- Sits on the fixed axle of a heavy skate wheel, between the outer bearing and the axle nut.
- z = 0 is the outer face of the bearing's inner ring; z runs outward.
- Axle: 40 mm in diameter up to z = 25, then an M35 thread.
- A rotary seal for a 48 mm track runs from z = 1 to 9 and turns with the wheel.
- The frame's end plate spans z = 13 to 28 and has a 48 mm bore. The axle's end is supported there with up to 35 kN, and must be free to slide lengthwise.
- The nut is 52 mm across. It must stay clear of the end plate, even if that stands 1 mm further out, and must clamp the bearing with about 30 kN.
- Grease inside, grit and water outside.
- Yearly need: 800, four to a skate.

One sleeve can do all three jobs, since seal and end plate both ask for 48 mm. It is turned from C45 tube, 47.98 outside, with both seats cut in the first chucking so that they run true to each other.

The length is 30 mm. That puts the nut 2 mm outside the end plate, which covers the plate's scatter. The nut's clamp force then goes through the sleeve into the bearing and never into the plate. Over the 4 mm wall it is 30 kN / 553 mm², or 54 MPa. In the plate, 35 kN on 48 x 15 mm is 49 MPa.

The bore is 40 mm for the first 27 mm, then closes to 35.2 over the thread. This 3 mm lip gives the nut a broad face. It begins 2 mm beyond the end of the axle's 40 mm seat, so the nut always tightens the stack and not the axle's shoulder. Chamfers of 0.5 mm protect the seal's lip. The spacer is blackened against rust.

The model, in build123d:

```python
"""Seal spacer."""

from build123d import *

HALF_LENGTH = 360
CHEEK_T = 20
CHEEK_X = 159
CHEEK_FACE = CHEEK_X + CHEEK_T
LEAD_IN = 0.5
SLIP = 0.02
GEAR_W = 50
GEAR_X = CHEEK_FACE + 3
CORE_X = GEAR_X + GEAR_W
TAPER_BORE = 40
TAPER_T = 19
CUP_Z = (-20, 81)
COLLAR_D = 48
AXLE_NUT_X, SPACER_LIP = HALF_LENGTH + 2, 3  # the nut bears on the spacer's lip, 2 clear of the end plate for the weldment's scatter
SPACER_L = AXLE_NUT_X - CORE_X - CUP_Z[1] - TAPER_T
AXLE_THREAD = 35


def section(points):
    """The half section of a round piece, as (radius, z)."""
    with BuildSketch(Plane.XZ) as half:
        Polygon(*points, align=None)
    return half.sketch


def sleeve_profile(inside, outside, length):
    a, b, c = inside / 2, outside / 2, LEAD_IN
    return [(b - c, 0), (b, c), (b, length - c), (b - c, length)], [(a + c, 0), (a, c), (a, length - c), (a + c, length)]


THREAD_R = AXLE_THREAD / 2
LIP_R, LIP_AT = THREAD_R + 0.1, SPACER_L - SPACER_LIP
SPACER_PROFILE = (sleeve_profile(0, COLLAR_D - SLIP, SPACER_L)[0], [(TAPER_BORE / 2 + LEAD_IN, 0), (TAPER_BORE / 2, LEAD_IN), (TAPER_BORE / 2, LIP_AT), (LIP_R, LIP_AT), (LIP_R, SPACER_L)])
profile = SPACER_PROFILE

outside, inside = profile
with BuildPart() as piece:
    revolve(section(outside + (inside or [(0, outside[0][1]), (0, outside[-1][1])])[::-1]), Axis.Z)

result = piece.part
```
